The left arm of a serving robot is a steel tube in a sheet-metal cover. This piece closes the cover's side towards the body; 150 a year.

Datum: shoulder axis; y rearward, z up, in mm.
- A 1.5 mm aluminium strip forms the cover's edge. Its outside runs through (−278, −66), (−262, −74), (−122, −76), (70, −46), (50, 64), (−122, 12), (−262, 4), (−278, −4), with inside radii of 50 and 14 at the fourth and fifth points.
- It has 3.8 mm holes for M3 screws, 10 mm in from the open rim: top y = −62, −142, −225; bottom −72, −200.
- An aluminium tube, 90 outside and 86 inside, is welded on at the datum and carries this piece. The arm's steel tube and a cable pass through it.
- Two M3 screws of the wrist piece: y = −257, z = −20 and −50.
- The strip must come off for service. Painted, touched by guests.

This side stays on the robot while the strip comes off, so the threads belong here. I cut the lid from 1.5 mm 5052-H32, which bends without cracking and welds to the tube.

Its outline lies 1.8 mm inside the strip's outer line. After the strip's own 1.5 mm, that leaves 0.3 mm of gap, and the lid sits flush with the rim. At each of the five screw holes a tab, 22 mm wide and 16 mm long, is bent in and lies flat against the strip. Reliefs beside the tabs keep the bends from tearing the edge. The tabs' holes are drilled to 4.2 mm for M3 clinch nuts, because sheet this thin holds no useful thread.

The 86 mm opening matches the tube's bore, so the tube's end stands on the sheet for the weld and nothing narrows the way through. Two 3.8 mm holes take the wrist's screws. Hands reach the edge of the outer face, and sheet cut square would be sharp there, so a 0.3 mm chamfer runs along the lid's outline between the tabs. It widens the gap to 0.6 mm at the face. Above the opening the outline runs level with the tube's outside, so over some 10 mm the chamfer takes up to 0.3 mm from under the tube's 2 mm wall; the weld fills it. The reliefs and the other cut edges are deburred.

CAD program (build123d, mm):

```python
"""Left arm lid."""

from build123d import *

SIDES = (1, -1)  # left, right
CLINCH = {3: 4.2, 4: 5.4, 5: 6.4, 6: 8.7}  # holes for self-clinching nuts
EDGE_BREAK = 0.3  # chamfer on the cut edges of sheet that a hand meets
UP = (0, 0, 1)
SHOULDER_Z = 668
WRIST_Z = 633
ARM_W, ARM_T, ARM_BEND, ARM_HOLE = 74, 1.5, 2, 3.8
ARM_TOP = ((-278, 664), (-262, 672), (-122, 680), (50, 732))  # y, z: lip, wrist end, elbow, shoulder
ARM_HEEL, ARM_HEEL_R, ARM_SHOULDER_R = (70, 622), 50, 14
ARM_BOTTOM = ((-122, 592), (-262, 594), (-278, 602))
LID_TABS_TOP, LID_TABS_BOTTOM, TAB_W, TAB_L, TAB_SCREW = (-62, -142, -225), (-72, -200), 22, 16, 10  # the uppermost tab is moved clear of the stub's weld
LID_INSET = ARM_T + 0.3  # the lid lies inside the band
CUFF_SCREW_Y = -257
CUFF_SCREW_PITCH = 30
STUB_D = 90
SLEEVE_WALL = 2


def at(x, y, z, way=UP):
    """A place whose z axis points the given way."""
    return Plane((x, y, z), x_dir=(0, 1, 0) if abs(way[0]) > 0.99 else (1, 0, 0) if way[0] == 0 else None, z_dir=way).location


def beside(points, distance):
    """An open polyline moved to its left."""
    points = [Vector(p) for p in points]
    lefts = [Vector(-d.Y, d.X).normalized() for d in (b - a for a, b in zip(points, points[1:]))]
    pairs = zip([lefts[0], *lefts], [*lefts, lefts[-1]])
    return [p + (a + b) * (distance / (1 + a.dot(b))) for p, (a, b) in zip(points, pairs)]


def rounded(points, radii):
    """A closed outline with a radius at each corner."""
    with BuildSketch() as outline:
        with BuildLine():
            Polyline(*points, close=True)
        make_face()
        for point, radius in zip(points, radii):
            if radius:
                fillet(outline.vertices().sort_by_distance(Vector(point))[0], radius)
    face = outline.face()
    return face if face.normal_at().Z > 0 else -face


def strip(points, thickness, radius):
    """The section of a bent strip: one face runs through the points, the other lies to their left."""
    first, second = [Vector(p) for p in points], beside(points, thickness)
    radii = radius if isinstance(radius, tuple) else (radius,) * (len(points) - 2)
    lefts = [(b - a).cross(c - b).Z > 0 for a, b, c in zip(first, first[1:], first[2:])]
    near = [0, *(r + thickness * left for r, left in zip(radii, lefts)), 0]
    far = [0, *(r + thickness * (not left) for r, left in zip(radii, lefts)), 0]
    return rounded(first + second[::-1], near + far[::-1])


ARM_OUTLINE = [(y, z - SHOULDER_Z) for y, z in (*ARM_BOTTOM[::-1], ARM_HEEL, *ARM_TOP[::-1])]
ARM_RADII = (ARM_BEND, ARM_BEND, ARM_HEEL_R, ARM_SHOULDER_R, ARM_BEND, ARM_BEND)
WRIST_DZ = WRIST_Z - SHOULDER_Z
CUFF_SCREWS = [(CUFF_SCREW_Y, WRIST_DZ + s * CUFF_SCREW_PITCH / 2) for s in SIDES]


def band_place(y, top):
    """A place on the outside of the left band, at the lid's face; z points out of the band."""
    line = ARM_OUTLINE[4:] if top else ARM_OUTLINE[:4]
    a, b = next((Vector(0, *a), Vector(0, *b)) for a, b in zip(line, line[1:]) if min(a[0], b[0]) <= y <= max(a[0], b[0]))
    way = (b - a).normalized()
    return Plane(a + way * ((y - a.Y) / way.Y) - Vector(ARM_W / 2, 0, 0), (1, 0, 0), (0, way.Z, -way.Y))


LID_TABS = [band_place(y, True) for y in LID_TABS_TOP] + [band_place(y, False) for y in LID_TABS_BOTTOM]


def arm_side(inset):
    """The outline of a flat side of the arm, with the two screws of the cuff."""
    radii = [max(r + ARM_T - inset, 1) for r in ARM_RADII]
    with BuildSketch() as side:
        add(rounded(beside(ARM_OUTLINE, inset), [0, *radii, 0]))
        with Locations(CUFF_SCREWS):
            Circle(ARM_HOLE / 2, mode=Mode.SUBTRACT)
    return side.sketch


root = ARM_T + ARM_BEND + ARM_T + 1
with BuildPart() as lid:
    extrude(Plane.YZ.offset(-ARM_W / 2) * arm_side(LID_INSET), amount=ARM_T)
    chamfer(lid.faces().sort_by(Axis.X)[0].outer_wire().edges(), EDGE_BREAK)  # the outer face's outline
    with Locations(at(-ARM_W / 2, 0, 0, (1, 0, 0))):
        Cylinder(STUB_D / 2 - SLEEVE_WALL, 4 * ARM_T, mode=Mode.SUBTRACT)
    for tab in LID_TABS:
        with Locations(tab):
            Box(4 * ARM_T, TAB_W + 4, 2 * root, mode=Mode.SUBTRACT)  # bend reliefs
        section = strip([(TAB_L, -ARM_T), (0, -ARM_T), (0, -root)], ARM_T, ARM_BEND)
        extrude(Plane(tab.location * Rot(90, 0, 0)) * section, amount=TAB_W / 2, both=True)
        with Locations(tab.location * Pos(TAB_SCREW, 0, -ARM_T)):
            Cylinder(CLINCH[3] / 2, 4 * ARM_T, mode=Mode.SUBTRACT)

result = lid.part
```
